- Trailing arm that carries one hub-motor drive wheel of an indoor robot; 800 a year.
- Datum: x 0 at the wheel axle, z 0 at the floor.
- Pivot: x -155, z 62. Journal 20 mm, 43.4 mm between shoulders, with two flanged bushes 20 x 23 x 16.5 (flange 1.5).
- Axle: z 85, 16 mm across, two level flats 14 mm apart. A 50 x 40 steel cap with four M6 on 32 x 22 closes over it. Motor torque up to 36 N m.
- Spring: 34 mm outside, standing at x -55 with its lower end at z 74; 396 N at mid-swing, 490 N at full rise. A fixed 12 mm sleeve runs up its middle.
- Swing: 5.5 degrees each way. A 4 mm rubber washer on a plate whose top is at z 40 ends the drop.
- Tyre load: up to 470 N, 59 mm to one side of the arm.

The arm needs a true pivot bore, a tight seat for the axle's flats and a spring seat, all in line. I mill it from 6061 flat bar, 199 mm long, 40 wide and 45 high.

The width of 40 is the journal less two flanges and 0.4 mm of end play. The axle lies in a notch 16.2 mm wide and 13 deep. The flats are 14 apart, so the cap bears on the axle 1 mm before it meets the arm, and the squeeze holds the torque.

The spring stands in a 35 mm pocket, 6 mm deep. A 17 mm hole lets the sleeve through with 2.5 mm all round; the swing uses about 1.6.

The underside slopes by 5.5 degrees, so at full drop it lies flat on the washer. Under the pocket's middle 20.4 mm remain. There, braking at full rise bends the arm with about 29 N m, and 29,000 / (23 x 20.4² / 6) = 18 MPa, before the twist from the offset tyre. Ahead of the axle the top steps down to 34 mm.

The part in FreeCAD (millimetres):

```python
"""Wheel carrier. A trailing arm: the spring stands in its pocket, and the flats of the hub motor's axle lie in its notch.
The solid's z = 0 is its lowest face, 46 above the floor; x = 0 is the wheel axle."""

import math
import FreeCAD as App
import Part
from FreeCAD import Vector

PLATE = 5
PITCH = {3: 0.5, 4: 0.7, 5: 0.8, 6: 1, 8: 1.25, 12: 1.75}
CORE = {3: 2.5, 4: 3.3, 5: 4.2, 6: 5, 8: 6.8, 12: 10.2}  # tap drills
POINT = 0.3  # length of a drill's point, in diameters
LEAD_IN = 0.5
RIGHT = Vector(0, 1, 0)


def four(x, y, at=(0, 0)):
    return [(at[0] + i * x, at[1] + k * y) for i in (-1, 1) for k in (-1, 1)]


FLOOR_Z = 35
FLOOR_TOP = FLOOR_Z + PLATE
WHEEL_D = 170
AXLE_Z = WHEEL_D / 2
AXLE_D = 16
AXLE_FLATS = 14
AXLE_PLAY = 0.1
PIVOT_X, PIVOT_Z, ROCK = -155, 62, 5.5  # 5.5 degrees each way let a wheel rise or drop 15
PIVOT_BUSH_D = 23
CARRIER_XS, CARRIER_W, CARRIER_Z, CARRIER_STEP = (PIVOT_X - 18, 26), 40, 46, (-28, 80)  # step: x, and the height ahead of it
CARRIER_SEAT = AXLE_Z - AXLE_FLATS / 2 - CARRIER_Z
CARRIER_H = CARRIER_SEAT + AXLE_FLATS - 1  # 1 under the cap, which squeezes the axle
CAP_HOLES = four(16, 11)
CAP_TAP = 14
SPRING_X, SPRING_Z, SPRING_POCKET, SPRING_WAY = -55, 74, 35, 17  # its seat in the carrier, and the hole for the sleeve
STOP_WASHER_T = 4
SWING = math.radians(ROCK)


def tap_depth(m, depth):
    return depth + 3 * PITCH[m]


def tapped(m, depth):
    """A blind tapped hole, down from z = 0, with its core hole and the drill's point."""
    core, deep = CORE[m], tap_depth(m, depth)
    down = Vector(0, 0, -1)
    thread = Part.makeCylinder(m / 2, depth, Vector(0, 0, 0), down)
    drill = Part.makeCylinder(core / 2, deep - depth, Vector(0, 0, -depth), down)
    point = Part.makeCone(core / 2, 0, POINT * core, Vector(0, 0, -deep), down)
    return thread.multiFuse([drill, point])


def carrier_sole(x):
    """Height of the carrier's sloped underside over its lowest face. At full drop it lies level on the lower stop washer."""
    return PIVOT_Z - (PIVOT_Z - FLOOR_TOP - STOP_WASHER_T) / math.cos(SWING) + (x - PIVOT_X) * math.tan(SWING) - CARRIER_Z


CARRIER_SLOPE_X = PIVOT_X - carrier_sole(PIVOT_X) / math.tan(SWING)

(x0, x1), step_x, step, r, c, w = CARRIER_XS, CARRIER_STEP[0], CARRIER_STEP[1] - CARRIER_Z, PIVOT_BUSH_D / 2, LEAD_IN, CARRIER_W / 2
notch = AXLE_D / 2 + AXLE_PLAY
outline = [
    (x0, 0), (CARRIER_SLOPE_X, 0), (x1, carrier_sole(x1)), (x1, CARRIER_H),
    (notch, CARRIER_H), (notch, CARRIER_SEAT), (-notch, CARRIER_SEAT), (-notch, CARRIER_H),
    (step_x, CARRIER_H), (step_x, step), (x0, step),
]
profile = Part.makePolygon([Vector(x, -w, z) for x, z in outline + outline[:1]])
carrier = Part.Face(profile).extrude(Vector(0, 2 * w, 0))

pivot_z = PIVOT_Z - CARRIER_Z
bore = Part.makeCylinder(r, 2 * (w - c), Vector(PIVOT_X, c - w, pivot_z), RIGHT)
bore = bore.multiFuse([
    Part.makeCone(r + c, r, c, Vector(PIVOT_X, -w, pivot_z), RIGHT),
    Part.makeCone(r, r + c, c, Vector(PIVOT_X, w - c, pivot_z), RIGHT),
])
carrier = carrier.cut(bore)

cap_hole = tapped(6, CAP_TAP)
for x, y in CAP_HOLES:
    carrier = carrier.cut(cap_hole.translated(Vector(x, y, CARRIER_H)))

carrier = carrier.cut(Part.makeCylinder(SPRING_POCKET / 2, CARRIER_H, Vector(SPRING_X, 0, SPRING_Z - CARRIER_Z)))
carrier = carrier.cut(Part.makeCylinder(SPRING_WAY / 2, CARRIER_H, Vector(SPRING_X, 0, 0)))

result = carrier.removeSplitter()
Part.show(result)
```
